A lift motor must stand over its chain drive and move to tension it. Datum: the motor's axis at the top of the base plate, x along the carrier, y outward. The gearmotor, 4.9 kg, needs its flange seated 85 mm up with the shaft down: 60 mm pilot, four M6 threads on a 70 circle. Below it, two 78 mm chain idlers at (±80, 29) reach 75 mm high. The outer chain run passes at y = 65.6, 56 mm up, with plates 11.8 mm deep; a web stands at y = -63. Four M8 threads wait at (±144, ±37). Tension screws push inward at x = ±123.5, 20 mm up. The chain must slacken by two pitches, 25.4 mm; it takes up nearly twice the axis's movement. Peak chain pull is 1.6 kN outward, 11° off y. A 240 g brake module with two M4 screws 60 mm apart goes beside the motor. 300 a year.

The motor has to straddle the idlers, so the part is a bridge: one strip of 5 mm S235, laser-cut, bent four times into a hat and zinc plated. The legs are 242 mm apart inside, which passes the idlers with 2 mm to spare on each side, and the top clears them by 5 mm.

The strip is 107 mm wide, about what fits between web and chain. The legs stand edge-on to the pull. Its sideways part, 0.3 kN, bends each with 0.15 kN x 40 mm on 446 mm³, or 13 MPa.

Slots in the feet let the whole bridge slide 14 mm, which takes up 27 mm of chain. Plain legs would hit the chain at the outer end of that slide: their edges reach y = 60, or 60.5 with the play of the screws, and the chain's plates start at 59.7. So the outer edge of each leg has a notch 2 mm deep and 30 mm high, with its middle 56 mm up, which clears the plates by 1.2 mm. The tension screws bear on the edges of the legs, directly in line with the sheet, so they don't bend it. The pilot hole centres the motor and four clearance holes take its screws from below. The brake module sits on the same top, on two tapped M4 holes.

CAD program (build123d, mm):

```python
"""Motor bridge. Two screws in the outer web push it along the slots in its feet. These take up 27 mm of chain, more than the two pitches by which it is shortened.
z = 0 is the top of the base plate, but y counts from the carrier's middle: the motor's axis stands at y = 301."""

import math
from build123d import *

CLEAR = {3: 3.4, 4: 4.5, 5: 5.5, 6: 6.6, 8: 9, 10: 11, 12: 13.5}  # ISO 273 medium
BASE_Z = 32
BASE_T = 8
FLOOR = BASE_Z + BASE_T
REDUCER_PILOT = 60
REDUCER_PCD = 70
LIFT_MOTOR_Y = 301
BRIDGE_T, BRIDGE_Z, BRIDGE_LEG, BRIDGE_TOE, BRIDGE_Y = 5, 125, 126, 157, (248, 355)
BRIDGE_SLACKEN, BRIDGE_TIGHTEN = 6, 8
BRIDGE_NOTCH = (2, 30, 56)  # depth, height, and height of its middle: lets the slackened bridge pass the chain
BRIDGE_SCREWS = [(x, y) for x in (-144, 144) for y in (264, 338)]
DYNAMIC_BRAKE_AT = (84, LIFT_MOTOR_Y)
DYNAMIC_BRAKE_EAR = 30


def circle_of(pcd, count, start=0):
    return [(pcd / 2 * math.cos(a), pcd / 2 * math.sin(a)) for a in (math.radians(start + 360 * k / count) for k in range(count))]


def around(middles, pattern):
    return [(x + u, y + v) for x, y in middles for u, v in pattern]


def ears(reach):
    return [(0, -reach), (0, reach)]


FLANGE_HOLES = circle_of(REDUCER_PCD, 4, 45)
DYNAMIC_BRAKE_TAPS = around([DYNAMIC_BRAKE_AT], ears(DYNAMIC_BRAKE_EAR))


def rod(d, z0, z1, mode=Mode.ADD):
    with Locations((0, 0, (z0 + z1) / 2)):
        Cylinder(d / 2, abs(z1 - z0), mode=mode)


def bore(d, z0, z1, at=((0, 0),)):
    with Locations(*at):
        rod(d, z0, z1, Mode.SUBTRACT)


def folded(points, t, radii=None, plane=Plane.XY):
    """The section of a sheet that lies to the left of a line of corners; radii are the inner ones."""
    points = [Vector(*p) for p in points]
    ways = [(b - a).normalized() for a, b in zip(points, points[1:])]
    lefts = [Vector(-w.Y, w.X) for w in (ways[0], *ways, ways[-1])]
    other = [p + (a + b) * (t / (1 + a.dot(b))) for p, a, b in zip(points, lefts, lefts[1:])]
    turns = [a.cross(b).Z > 0 for a, b in zip(ways, ways[1:])]
    radii = radii or [t] * len(turns)
    with BuildSketch(plane) as section:
        with BuildLine():
            FilletPolyline(*points, radius=[r + t * left for r, left in zip(radii, turns)])
            FilletPolyline(*other, radius=[r + t * (not left) for r, left in zip(radii, turns)])
            Line(points[0], other[0])
            Line(points[-1], other[-1])
        make_face()
    return section.sketch


def hat(leg, toe, height, t, plane):
    """A bridge with its feet turned out."""
    return folded([(-toe, 0), (t - leg, 0), (t - leg, height - t), (leg - t, height - t), (leg - t, 0), (toe, 0)], t, plane=plane)


height = BRIDGE_Z - FLOOR
with BuildPart() as bridge:
    extrude(hat(BRIDGE_LEG, BRIDGE_TOE, height, BRIDGE_T, Plane.XZ.offset(-BRIDGE_Y[0])), amount=BRIDGE_Y[1] - BRIDGE_Y[0], dir=(0, 1, 0))
    bore(REDUCER_PILOT + 0.3, 0, height, [(0, LIFT_MOTOR_Y)])
    bore(CLEAR[6], 0, height, around([(0, LIFT_MOTOR_Y)], FLANGE_HOLES))
    bore(4, 0, height, DYNAMIC_BRAKE_TAPS)
    with Locations((0, BRIDGE_Y[1], BRIDGE_NOTCH[2])):
        Box(2 * BRIDGE_TOE, 2 * BRIDGE_NOTCH[0], BRIDGE_NOTCH[1], mode=Mode.SUBTRACT)  # notches the outer edges of both legs
    with BuildSketch():
        with Locations(*around(BRIDGE_SCREWS, [(0, (BRIDGE_TIGHTEN - BRIDGE_SLACKEN) / 2)])):
            SlotCenterToCenter(BRIDGE_TIGHTEN + BRIDGE_SLACKEN, CLEAR[8], rotation=90)
    extrude(amount=BRIDGE_T, mode=Mode.SUBTRACT)

result = bridge.part
```
